Four posts hang a battery tray under the body of a quadcopter.

The body's lower plate and the tray are both 1.5 mm thick, with 3.4 mm holes for M3 x 8 button screws, one into each end of the post. Between the plates stands a battery 45 mm high with a 2 mm strap over it, and screw heads of 1.7 mm may project down from the plate above. The battery slides in endways between posts whose axes are 55 mm apart; it is 35 mm wide.

The tray and battery pull with 10 N in a hard landing, shared by the four posts. Screws are tightened to 0.5 N·m and are undone in the field. Outdoor use; 12,000 posts a year.

Battery, strap and screw heads add up to 48.7 mm. A length of 52 mm leaves about 3 mm for handling.

The pull is only 2.5 N per post, so the thread decides the size. An M3 thread in a 5 mm bar leaves 1 mm of wall, and the posts stay 50 mm apart across the battery. The screws come out often and are tightened firmly, so the thread should be metal. Aluminium 6061-T6 gives that at little mass.

Each end is drilled 10 mm deep and threaded for 8 mm. The screw enters 8 − 1.5 = 6.5 mm, so it never bottoms. The part is plain bar, faced, drilled and tapped at both ends in a collet, with 0.2 mm chamfers. Red anodising helps to protect it outdoors; where it wears through, contact with the carbon plates speeds up corrosion.

The part in CadQuery (millimetres):

```python
"""Tray post."""

import cadquery as cq

THREAD_D = 3
TAP_DRILL = 2.5
POST_D = 5
POST_L = 52
POST_THREAD, POST_HOLE, POST_EDGE = 8, 10, 0.2

post = (
    cq.Workplane("XY")
    .circle(POST_D / 2)
    .extrude(POST_L)
    .edges("%CIRCLE")
    .chamfer(POST_EDGE)
)
for end in (">Z", "<Z"):
    post = (
        post.faces(end)
        .workplane()
        .cboreHole(TAP_DRILL, THREAD_D, POST_THREAD, POST_HOLE)
    )

result = post
```
